- Brace at the head of a welded gantry that holds a navigation scanner about 2 m above the floor. The scanner measures angles, so its platform must not rack sideways when the truck starts, stops or turns.
- Datum: gantry's centre line at the underside of the top plate.
- Top plate: 8 mm steel, 240 wide, level.
- Two tubes, 80 x 40 x 3 with 6 mm outside corners, lean in to meet the plate, 31° from upright, the 80 side along the truck. Their inner faces stand 68.5 mm from the centre line at the plate.
- Scanner, beacon and radio weigh about 3.5 kg together.
- Needed: 60 a year, one each.

The two tubes meet the top plate only at their mitred ends, so a sideways jolt would bend those welds. A plate across the corner, welded to both tubes and to the top plate, turns the joint into a stiff triangle on each side.

With only a few kilograms above it, stiffness in its own plane is all that counts, and 4 mm S235 is ample. It is a laser-cut trapezoid, 137 wide at the top and 195 at the bottom, whose ends follow the tubes' 31° lean. A depth of 48 gives each end a weld of about 56 mm.

It stands 6 mm in from the tubes' rear faces, where their rounded corners end and the flat begins, so the weld meets a full face. It has no holes or bends. It is tumbled, then coated with the gantry.

CAD program (build123d, mm):

```python
"""Gantry brow."""

import math
from build123d import *

GANTRY_Y = 242
GANTRY_BOX = (80, 40, 3)
NECK_Z = 1670
NECK_ANGLE = 31
GANTRY_TOP = 1920
BROW_H = 48
GANTRY_SHEET = 4


def end_view(x):
    """Sketch plane (y, z) at x; it extrudes toward the forks."""
    return Plane.YZ.offset(x)


def outline(plane, *corners):
    """A sketch through corners (u, v); a third number rounds the corner, or chamfers it if negative."""
    if sum(a[0] * b[1] - b[0] * a[1] for a, b in zip(corners, corners[1:] + corners[:1])) < 0:
        corners = corners[::-1]
    runs = []
    for before, corner, after in zip(corners[-1:] + corners[:-1], corners, corners[1:] + corners[:1]):
        p, r = Vector(corner[:2]), corner[2] if len(corner) > 2 else 0
        a, b = (Vector(before[:2]) - p).normalized(), (Vector(after[:2]) - p).normalized()
        half = math.radians(a.get_angle(b)) / 2
        if r > 0:
            runs.append((p + a * r / math.tan(half), p + (a + b).normalized() * (r / math.sin(half) - r), p + b * r / math.tan(half)))
        else:
            runs.append((p - a * r, p - b * r) if r else (p,))
    with BuildSketch(plane) as sketch:
        with BuildLine():
            for run, following in zip(runs, runs[1:] + runs[:1]):
                if len(run) > 1:
                    ThreePointArc(*run) if len(run) == 3 else Line(*run)
                if (run[-1] - following[0]).length > 1e-6:
                    Line(run[-1], following[0])
        make_face()
    return sketch.sketch


def mirrored(*corners):
    """The corners of one half, followed by their images about u = 0."""
    return (*corners, *[(-c[0], *c[1:]) for c in corners[::-1]])


def neck_inside(z):
    return GANTRY_Y - (z - NECK_Z) * math.tan(math.radians(NECK_ANGLE)) - GANTRY_BOX[1] / 2 / math.cos(math.radians(NECK_ANGLE))


with BuildPart() as brow:
    extrude(outline(end_view(0), *mirrored((neck_inside(GANTRY_TOP - BROW_H), -BROW_H), (neck_inside(GANTRY_TOP), 0))), GANTRY_SHEET)

result = brow.part
```
